We need the rod that guides the piston bar of a twelve-channel pipette and links it to the plunger. Measure from the bar's top face, where the rod stands.

The bar has an M3 thread through its 6 mm thickness. At 75.5 mm the rod meets the underside of a plunger head, which has an M3 thread 5.5 mm deep. A 1 mm air vent crosses the head with its axis 6 mm above that underside, and must stay open.

Between them the rod slides, oiled, in a fixed brass neck bored 4 H5. At rest the bore covers heights 0 to 39 mm. The rod travels 19 mm down from there.

Nothing else keeps the bar square. The end pistons are 49.5 mm from the axis and displace 12.57 µL per mm, and tilt may cost them no more than 0.3 µL. Axial force stays near 5 N, since the stops take the thumb's push. Both ends must be tightened firmly at assembly. It goes through the autoclave at 121 °C. Quantity: 3,000 a year.

Tilt decides the diameter. 0.3 µL at the end piston is 0.024 mm, so over a 39 mm bore the play may be about 0.019 mm. A rod of 3.99 mm js5 in the 4 H5 bore has at most 0.0175 mm, which gives 0.0175 / 39 × 49.5 = 0.022 mm, or 0.28 µL. Turning alone does not hold that reliably, so the rod is turned and then ground.

It is stainless 303, which turns well and bears steam without plating that would alter the fit.

Each end has a 5 mm M3 stud with a thread relief, so the neighbours pull up against the rod's full shoulder. In the head, 5 mm stops 0.5 mm short of the vent.

A smooth rod offers no hold for tightening, so a 1.5 mm cross hole takes a pin. It sits 1.8 mm below the upper shoulder. At full stroke it is still about 15 mm above the neck, so in use its edge never enters the honed bore.

The model, in CadQuery:

```python
"""Rod."""

import cadquery as cq

POST_D = 4
STUD_D = 3
STUD_L = 5
TOMMY_D, TOMMY_IN = 1.5, 1.8  # cross hole by which the rod is tightened, and its depth below the upper shoulder, clear of the neck
GUIDE_D = 4
ROD_PLAY = 0.01
ROD_L = 75.5
ROD_D = GUIDE_D - ROD_PLAY


def turned(profile):
    """A solid of revolution about z from (diameter, height) corners."""
    return (
        cq.Workplane("XZ")
        .polyline([(d / 2, z) for d, z in profile])
        .close()
        .revolve(360, (0, 0), (0, 1))
    )


def stud(z, way):
    """An M3 stud with its relief, from the shoulder at z outward."""
    return [(2.3, z), (2.3, z + way), (STUD_D, z + way), (STUD_D, z + way * (STUD_L - 0.35)), (2.3, z + way * STUD_L)]


profile = [(0, -STUD_L), *stud(0, -1)[::-1], (ROD_D, 0), (ROD_D, ROD_L), *stud(ROD_L, 1), (0, ROD_L + STUD_L)]
z = ROD_L - TOMMY_IN

tommy_hole = cq.Workplane("XZ", origin=(0, 0, z)).circle(TOMMY_D / 2).extrude(POST_D, both=True)

result = turned(profile).cut(tommy_hole)
```
